Each pole of a transfer switch has a plastic rotor that a sliding steel link turns through 50°. This part joins the two, while the rotor stays free to float along its axis.

Heights are from the front face of the rotor's bearing rim, which is 16.25 mm inside and 20.25 mm outside and can carry the part.

- Rotor socket: core 7.1 mm, six ribs 2.7 mm wide and 12.5 mm across, with 0.8 mm corners and 1.5° of draft. Its mouth lies at −0.55 and its floor at −6.4; both float 0.5 forward and 0.9 back.
- Link: from 2.3 to 3.8, with a slot 4.6 mm wide for a crank pin on a radius of 8 mm. It travels 6.8 mm.
- Fixed ribs stand 12.5 mm from the axis, and a screw post 9.9 mm from it along the link's travel; a tray lies at 4.0.
- Worst load: 1,030 N from the link when a contact has welded, or 7.5 N m.
- 160,000 a year.

Crank, disc and spline in one piece, 160,000 times a year, suit zinc die casting with 1.5° of draft.

The spline has a 7 mm core and six ribs, 2.6 mm wide and 12.4 mm across. It is 6 mm long, so a rotor that floats fully forward only just reaches its tip. With the ribs ignored, 7.5 N m puts about 120 MPa of shear in the core, against roughly 200 for cast zinc. Glass-filled nylon of that size would shear.

An 18.4 mm disc, 2.1 mm thick, overlaps the bearing rim by about 1 mm all round and rests on it. The crank beside it is 8 mm wide and ends 12 mm from the axis, 0.5 mm inside the fixed ribs. Its pin is 4.4 mm thick and 1.6 mm high, with 68 MPa of shear at 1,030 N.

A tapered 3.6 mm core from the front keeps the spline from being a solid lump, which would shrink and turn porous.

CAD program (FreeCAD, mm):

```python
"""Drive ring. z = 0 is the back of its disc, drawn 0.1 in front of the bearing rim."""

import math

import FreeCAD as App
import Part
from FreeCAD import Vector

THIN = 1.5
CAST_DRAFT = 1.5
GAP = 0.1
EDGE_R = 0.5
ROOT_R = 0.8
POST_CORE_D = 3.6
SPLINE_D = 12.4
SPLINE_ROOT_D = 7
SPLINE_W = 2.6
SPLINE_RIBS = 6
SPLINE_L = 6
CRANK_R, CRANK_W, CRANK_PIN_D, RING_D, RING_Z, RING_T, RING_ROOT_R = 8, 8, 4.4, 18.4, 36.6, 2.1, 0.3
LINK_Z = 38.8
LINK_T = 1.5

Z_AXIS = Vector(0, 0, 1)


def tapered(d, root, tip, draft=CAST_DRAFT, y=0):
    """Drafted disc: d at its root, narrower toward its tip."""
    height = abs(tip - root)
    root_r = d / 2
    tip_r = root_r - height * math.tan(math.radians(draft))
    if tip > root:
        return Part.makeCone(root_r, tip_r, height, Vector(0, y, root))
    return Part.makeCone(tip_r, root_r, height, Vector(0, y, tip))


def spline(length):
    """Splined shaft that hangs from z = 0, narrower toward its lower end."""
    inset = length * math.tan(math.radians(CAST_DRAFT))
    x, y = SPLINE_W / 2, SPLINE_D / 2
    rib = Part.makeWedge(
        -x + inset, -length, -y + inset, -y, -x,
        x - inset, 0, y - inset, y, x,
    )
    rib = rib.rotated(Vector(0, 0, 0), Vector(1, 0, 0), 90)
    corners = [e for e in rib.Edges if abs(e.CenterOfMass.z + length / 2) < GAP]
    rib = rib.makeFillet(ROOT_R, corners)

    # the seam of the core lies inside a rib
    core = tapered(SPLINE_ROOT_D, 0, -length).rotated(Vector(0, 0, 0), Z_AXIS, 90)
    count = SPLINE_RIBS // 2
    ribs = [rib.rotated(Vector(0, 0, 0), Z_AXIS, i * 180 / count) for i in range(count)]
    return core.multiFuse(ribs).removeSplitter()


def root_of(part, d, z):
    """The circle in which a hub meets the face that it stands on."""
    return [
        e for e in part.Edges
        if isinstance(e.Curve, Part.Circle)
        and abs(2 * e.Curve.Radius - d) + abs(e.Curve.Center.z - z) < GAP / 2
    ]


# the seam of the disc lies inside the crank
ring = tapered(RING_D, 0, RING_T).rotated(Vector(0, 0, 0), Z_AXIS, 90)
ring = ring.fuse(tapered(CRANK_W, 0, RING_T, y=CRANK_R)).removeSplitter()
ring = ring.fuse(tapered(CRANK_PIN_D, RING_T, LINK_Z + LINK_T - RING_Z, y=CRANK_R)).removeSplitter()
ring = ring.makeFillet(GAP, root_of(ring, CRANK_PIN_D, RING_T))

ring = ring.fuse(spline(SPLINE_L)).removeSplitter()
spline_root = [
    e for e in ring.Edges
    if all(abs(v.Z) < GAP / 2 and math.hypot(v.X, v.Y) < RING_D / 2 - GAP for v in e.Vertexes)
]
ring = ring.makeFillet(RING_ROOT_R, spline_root)

floor = THIN - SPLINE_L
pocket = tapered(POST_CORE_D, RING_T, floor, 2 * CAST_DRAFT)
rim = [e for e in pocket.Edges if abs(e.CenterOfMass.z - floor) < GAP / 2]
ring = ring.cut(pocket.makeFillet(EDGE_R, rim))

result = ring
Part.show(result)
```
